An emergency stop button and a warning lamp share one cover on a carrier's side wall, and are wired to it on the bench before it is fitted. The wall has a window of 120 × 365 mm. From the window's centre, M6 threads lie at ±72.5 mm across, at heights of 0 and ±195 mm. The button has a 22 mm neck with a nut behind, and belongs 130 mm up. The lamp, 36 × 200 mm, is centred 50 mm down, with M6 screws 88 mm above and below its middle and a 5 mm lead at its back. People hit the button hard, with perhaps 500 N. Twenty-four covers are needed a year.

The cover must stay stiff under a blow and take the lamp's screws without loose nuts. A flat plate of 5 mm S235, laser-cut, does both: M6 finds five turns of thread in it. If a strip 100 mm wide, less the button's hole, took all 500 N across the 120 mm window, it would see under 50 MPa.

At 170 × 415 mm it laps the window by 25 mm all round. Six 6.6 mm holes match the wall's threads. The corners are rounded to 8 mm, since hands reach for this plate in a hurry.

The button's hole is 22.5 mm, for its 22 mm neck. Behind the lamp a 20 mm hole lets its lead and connector through, and the lamp's body covers it. Everything hangs on the one plate, so it can be wired on the bench and taken off with six screws.

The model, in build123d:

```python
"""Button plate."""

from functools import cache
from build123d import *

BUTTON_PLATE = (170, 415)
BUTTON_PLATE_T = 5
STOP_Z = 530
STOP_HOLE_D = 22.5
LAMP_Z, LAMP = 350, (36, 200, 14)
HATCH_Z = 400
HATCH = (215, BUTTON_PLATE[1])
HATCH_LAP = 25
CABLE_HOLE_D = 20
COVER_SCREW = 6
CLEAR = {4: 4.5, 5: 5.5, 6: 6.6, 8: 9, 10: 11, 12: 13.5, 14: 15.5, 16: 17.5, 20: 22, 24: 26}  # ISO 273, medium
HATCH_SPOTS, BUTTON_PLATE_SPOTS = ([(s * (w - HATCH_LAP) / 2, row * (h - HATCH_LAP) / 2) for s in (-1, 1) for row in (-1, 0, 1)] for w, h in (HATCH, BUTTON_PLATE))
STOP_SPOT, LAMP_SPOT = (0, STOP_Z - HATCH_Z), (0, LAMP_Z - HATCH_Z)
LAMP_SPOTS = [(0, s * (LAMP[1] / 2 - 12)) for s in (-1, 1)]


def shifted(spots, x, y):
    return [(u + x, v + y) for u, v in spots]


def cut_circles(spots, d):
    with Locations(*spots):
        Circle(d / 2, mode=Mode.SUBTRACT)


@cache
def make_button_plate():
    """Carries the stop button and the lamp, which are fitted to it on the bench."""
    with BuildPart() as plate:
        with BuildSketch():
            RectangleRounded(*BUTTON_PLATE, 8)
            cut_circles(BUTTON_PLATE_SPOTS, CLEAR[COVER_SCREW])
            cut_circles([STOP_SPOT], STOP_HOLE_D)
            cut_circles([LAMP_SPOT], CABLE_HOLE_D)
            cut_circles(shifted(LAMP_SPOTS, *LAMP_SPOT), COVER_SCREW)
        extrude(amount=BUTTON_PLATE_T)
    return plate.part


result = make_button_plate()
```
